Please design the cover over the wiring beside the left motor of a back-worn drive.

The motor unit is a drum 93 mm across and 31.5 mm high, standing on a 4 mm plate. Take its axis as zero, x to the right, y up, z off the plate. Beside the drum the plate reaches to x = -64.5, from y = -4.5 to 43.5, and has two countersunk 3.4 mm holes at (-60.5, 0) and (-60.5, 26). One lug of the drum, 9 mm wide and 2 mm thick, sticks out to 56.5 mm radius at 135 degrees. Below y = 0 the drum's side runs straight down at x = -46.5, up to 26 mm off the plate.

Three 2.2 mm motor leads come out of the drum at 135 degrees, 27 mm off the plate, and go on upward. The encoder's leads end in a round panel socket, which needs a 12.2 mm hole, 10 mm of room behind the panel, and a cable plug from above. Elbows swing past, so stay within x = -83.

The air is dry, and the load is a tug on a cable. Ten a year.

Plate and drum already close two sides, so the box is a shell open to both. It spans x = -25 to -65 and y = -5 to 44, stands 34.5 mm high, and is cut away at 47 mm radius, 0.5 mm clear of the drum. Beside the drum's straight side this gap narrows to 0.2 mm at the box's lower edge. The countersunk screws centre the box and leave it no play, so if a print touches the drum there, file that edge back until the box sits freely. The lug ends inside it.

For ten a year I print it in PA12. A mould would cost far more than the parts, and printing gives the curved cut, posts and ports in one go. Walls are 2 mm.

Both ports are in the upper wall, because the cables come from above. The round socket sits at x = -53, 19 mm off the plate. The motor leads pass a slot of 8.5 x 3 mm, with 1 mm corners, at x = -37, 26.5 mm up, nearly level with where they leave the drum. Side by side the three leads take 6.6 x 2.2 mm. Before they are threaded, a 2.5 mm cable tie is drawn round them, to sit just inside the slot with a little slack toward the drum. The tie is 1 mm thick and makes them 4.2 mm high, so it can't pass and takes the tug. A slot of 14.5 x 6.2 mm would be easier to thread, but the tied leads could slip through it, and a tug would go on to the motor's windings.

Two 8 mm posts stand over the plate's holes and merge with the outer wall, which stiffens them against a tug. Each takes a heat-set M3 insert, so the box comes off repeatedly without wearing its threads.

CAD program (build123d, mm):

```python
"""Left terminal box. The sizes below are those of the right box, its mirror image; the last step turns x to the brief's."""

import functools
import math
from build123d import *

UP = (Align.CENTER, Align.CENTER, Align.MIN)
DOWN = (Align.CENTER, Align.CENTER, Align.MAX)
ACT_D = 93
COVER_T = 2
LUG_R = 52
LUG_ANGLES = (45, 135, 225)
TERMINAL = (25, -5, 65, 44, 34.5)  # left, bottom, right, top, height
TERMINAL_POSTS, TERMINAL_SOCKET, TERMINAL_LEADS, TERMINAL_SEAM, TERMINAL_VENT = [(60.5, 0), (60.5, 26)], (53, 19), (37, 26.5), 10.5, (32, 39.5)
WALL = 2
BOSS_OD = 8
SEAM = 0.6


def rounded(corners):
    """A face through corners (x, y, radius); no fillet takes more than half of an edge."""
    points = [Vector(x, y) for x, y, _ in corners]
    arcs = []
    for k, corner in enumerate(points):
        back, ahead = points[k - 1] - corner, points[(k + 1) % len(points)] - corner
        half = math.radians(back.get_angle(ahead)) / 2
        reach = min(corners[k][2] / math.tan(half), 0.49 * back.length, 0.49 * ahead.length)
        if reach < 0.05 or half > math.radians(89.7):
            arcs.append([corner])
            continue
        back, ahead, radius = back.normalized(), ahead.normalized(), reach * math.tan(half)
        arcs.append([corner + back * reach, corner + (back + ahead).normalized() * radius * (1 / math.sin(half) - 1), corner + ahead * reach])
    edges = [Edge.make_three_point_arc(*arc) for arc in arcs if len(arc) == 3]
    edges += [Edge.make_line(a[-1], b[0]) for a, b in zip(arcs, arcs[1:] + arcs[:1])]
    face = Face(Wire(edges))
    return face if face.normal_at().Z > 0 else -face


INSERT_M3 = 4
GX_HOLE = 12.2  # GX12 panel socket


@functools.cache
def make_right_terminal_box():
    left, bottom, right, top, height = TERMINAL
    with BuildPart() as box:
        with BuildSketch():
            add(rounded([(left, bottom, 0), (right, bottom, 2), (right, top, 2), (left, top, 1)]))
        extrude(amount=height)
        chamfer(box.faces().sort_by(Axis.Z)[-1].edges(), 0.6)
        with Locations((left + WALL, bottom + WALL)):
            Box(right - left - 2 * WALL, top - bottom - 2 * WALL, height - WALL, align=Align.MIN, mode=Mode.SUBTRACT)
        with Locations(*TERMINAL_POSTS):
            Cylinder(BOSS_OD / 2, 8, align=UP)
            Cylinder(INSERT_M3 / 2, 6, align=UP, mode=Mode.SUBTRACT)
        Cylinder(ACT_D / 2 + 0.5, height, align=UP, mode=Mode.SUBTRACT)
        with Locations(Rot(0, 0, LUG_ANGLES[0]) * Pos(LUG_R - 5, 0)):  # room for the drum's lug
            Box(5, 20, COVER_T + 0.5, align=UP, mode=Mode.SUBTRACT)
        with BuildSketch(Plane.XZ.offset(-top)):
            with Locations(TERMINAL_SOCKET):
                Circle(GX_HOLE / 2)
            with Locations(TERMINAL_LEADS):
                RectangleRounded(8.5, 3, 1)  # the phase leads pass here, and then get their plug; the tie round them stays inside, and takes a tug
        extrude(amount=WALL, mode=Mode.SUBTRACT)
        with Locations((right, TERMINAL_SEAM, height)):
            Box(2 * SEAM, SEAM, 2 * height, mode=Mode.SUBTRACT)
            Box(right, SEAM, 2 * SEAM, mode=Mode.SUBTRACT)
        with Locations((*TERMINAL_VENT, height)):
            Cylinder(1.25, WALL, align=DOWN, mode=Mode.SUBTRACT)
    return box.part


piece = make_right_terminal_box()

with BuildPart() as left:
    add(mirror(piece, Plane.YZ, mode=Mode.PRIVATE))

result = left.part
```
